Design the cross plate that joins the tips of the two tines on a log grapple's wider jaw. It digs under logs and is dragged over stony ground.

The tines are 15 mm thick. Their inner faces are 458 mm apart and their outer faces 488 mm. They end 42 mm behind the jaw's leading edge, where each is 21 mm deep.

Loads: with one jaw blocked, 38 kN at the middle of the leading edge, pushing back at 27° to the plate's plane. In a lift, half the bundle, 25 kN, spread over the face. We build 150 grapples a year with one such plate in each, and the tines are welded with preheat anyway.

Wear decides the material: 15 mm plate of 450 HB, laser-cut, then bevelled.

In front the plate is the full 488 mm wide, so it shields the tines' ends, which stand on its shoulders 42 mm back. Behind them it narrows to fit between the tines and runs back to 180 mm, which gives 138 mm of weld on each side. A notch in the rear edge leaves 125 mm of depth across the middle.

Of the 38 kN, 34 act edge-on and give 3.9 kNm on 39,000 mm³, or 100 MPa. The other 17 act flatwise and give 1.9 kNm on 4,700 mm³, about 415 MPa. The sum is under half of this steel's yield. The lift is milder, at about 300 MPa.

An 8 mm bevel on the outer face leaves a 7 mm edge that slides under a log. The front corners are rounded to 30 mm.

CAD program (CadQuery, mm):

```python
"""Wide tip plate."""

import cadquery as cq

INNER_T, INNER_Y, HUB_GAP = 8, 187, 55
CHEEK_Y = INNER_Y + INNER_T + HUB_GAP
HUB_Y = CHEEK_Y - HUB_GAP / 2
FIT_UP = 0.3                                    # play of a tube or plate that is welded into another
TINE_T = 15
TIP_T, TIP_L, TIP_NOSE_L, TIP_CORNER_R = 15, 180, 42, 30
TIP_NOTCH, TIP_HORN_W, TIP_BEVEL = 55, 15, 8
WIDE_NOTCH_W = 210
HUB_L = 46
HUB_LAND = 1.5
WIDE_TINE_Y = HUB_Y + HUB_L / 2 - HUB_LAND - TINE_T / 2
tine_y = WIDE_TINE_Y
notch_w = WIDE_NOTCH_W

outer, inner = tine_y + TINE_T / 2, tine_y - TINE_T / 2 - FIT_UP / 2
half = [(outer, 0), (outer, TIP_NOSE_L), (inner, TIP_NOSE_L), (inner, TIP_L), (inner - TIP_HORN_W, TIP_L), (notch_w / 2, TIP_L - TIP_NOTCH)]
blank = (
    cq.Workplane("XY")
    .polyline(half + [(-x, y) for x, y in reversed(half)])
    .close()
    .extrude(TIP_T)
    .edges("|Z")
    .edges("<Y")
    .fillet(TIP_CORNER_R)
)
bevel = (     # the bevel
    cq.Workplane("YZ")
    .polyline([(0, TIP_T - TIP_BEVEL), (TIP_BEVEL, TIP_T), (0, TIP_T)])
    .close()
    .extrude(outer, both=True)
)
plate = blank.cut(bevel)

result = plate
```
